A wheel motor on a sprung arm tries to turn its axle, and this part passes that reaction to the chassis as a push or pull of up to 410 N while it swings with the arm. It joins two parallel 8 mm shoulder screws 116.4 mm apart, one on the chassis and one on the axle's lever, through flanged plain bushes 10 mm outside and 7.5 mm long with a 1 mm flange; the plates that carry the screws stand 9.6 mm apart. Each robot works outdoors in wet and grit, and 800 of these are needed a year.

The force runs straight between two pins, so a flat bar with round ends is enough. I cut it from 6.35 mm 6061 plate, 18 mm wide. At an eye, (18 - 10) x 6.35 = 51 mm² carries 410 N at about 8 MPa, and in compression the bar is far from buckling over 116 mm.

The thickness comes from the bushes and the gap. The bush's barrel is 6.5 mm long under its flange, so it fills the eye. The two flanges lie on opposite faces, each towards its own plate, so bar and flanges take 8.4 mm of the 9.6 mm between the plates. That leaves about 1.2 mm for the link to float sideways instead of binding as the arm moves.

Both 10 mm eyes are reamed in one jig, because their distance sets how the arm reacts to drive torque. The bar is anodised against the wet.

CAD program (build123d, mm):

```python
"""Torque link."""

from build123d import *

WHEELBASE = 424
TYRE_R = 108
PIVOT_Y = 102
PIVOT_Z = 132
ARM_AXLE = (WHEELBASE / 2 - PIVOT_Y, TYRE_R - PIVOT_Z)
LEVER_LENGTH = 60
ANCHOR_UP = 74
LINK = Vector(ARM_AXLE[0], ARM_AXLE[1] + LEVER_LENGTH - ANCHOR_UP)
LINK_T = 6.35
LINK_WIDTH = 18
LINK_BUSH_D = 10


def rounded(size, radius, at=(0, 0), plane=Plane.XY, grow=0):
    """A rectangle with round corners; with a radius of half its width, a slot or a circle."""
    w, h, r = size[0] + 2 * grow, size[1] + 2 * grow, radius + grow
    with BuildSketch(plane) as shape:
        with Locations(at):
            if w == h == 2 * r:
                Circle(r)
            elif min(w, h) == 2 * r:
                SlotOverall(max(w, h), 2 * r, rotation=90 * (h > w))
            else:
                RectangleRounded(w, h, r)
    return shape.sketch


LINK_EYES = [(side * LINK.length / 2, 0) for side in (-1, 1)]


def link_profile():
    return rounded((LINK.length + LINK_WIDTH, LINK_WIDTH), LINK_WIDTH / 2)


with BuildPart() as link:
    extrude(link_profile(), amount=LINK_T / 2, both=True)
    with Locations(LINK_EYES):
        Hole(LINK_BUSH_D / 2)

result = link.part
```
